On a log grapple's back frame, a bent 6 mm plate hooks over the loader's mounting plate. Its top flange is level, and at a knee it turns 45° down towards the loader for about 43 mm. This part stiffens that knee from outside, on the upper faces of flange and lip. The bend has a 14 mm outside radius. At this place the lip's edge is notched, so only 37 mm of its face is available from the knee. If the loader's plate touches only at the two stiffened places, each takes 16 kN square to the lip, pushing it up and back, without yield. The part is exposed to mud and weather. 600 are needed a year.

A flat 10 mm S355 plate standing on edge is the stiffest simple answer, and laser cutting gives its angled foot directly.

The foot follows both faces: 94 mm along the flange and 36 mm down the lip, ending about 1 mm before the notch. Its inner corner is left sharp. The rounded bend then leaves a gap of just over 1 mm, which the weld fills.

The plate is highest at the back, 60 mm above the flange, and falls to 15 mm at the front, where little bending is left. Its narrowest working section is the 25 mm width level with the flange's top, behind the knee. With 16 kN acting midway down the lip, 11.3 kN at a 13 mm lever bends this section to about 133 MPa, and the direct force adds 44 MPa. That makes about 180 MPa against a yield of 355. The upper rear corner is rounded at 26 mm.

CAD program (CadQuery, mm):

```python
"""Lip gusset."""

from math import cos, radians, sin, tan
import cadquery as cq

PLATE = 6
HEAVY = 10
BEAM_TOP = 531
LIP_ROOT, LIP, LIP_ANGLE, LIP_NOTCH = -8, 42, 45, 6


def polar(start, length, angle):
    return start[0] + length * cos(radians(angle)), start[1] + length * sin(radians(angle))


knee = (LIP_ROOT - PLATE / 2 * tan(radians(LIP_ANGLE / 2)), BEAM_TOP)
heel = polar(knee, LIP_NOTCH - LIP, LIP_ANGLE)
gusset = (
    cq.Workplane("XZ")
    .polyline([heel, knee, (85, BEAM_TOP), (85, 546), (heel[0], 591)])
    .close()
    .extrude(HEAVY / 2, both=True)
    .edges("|Y")
    .edges(cq.selectors.NearestToPointSelector((heel[0], 0, 591)))
    .fillet(26)
    .edges("|Y")
    .edges(cq.selectors.NearestToPointSelector((85, 0, 546)))
    .fillet(3)
)

result = gusset
```
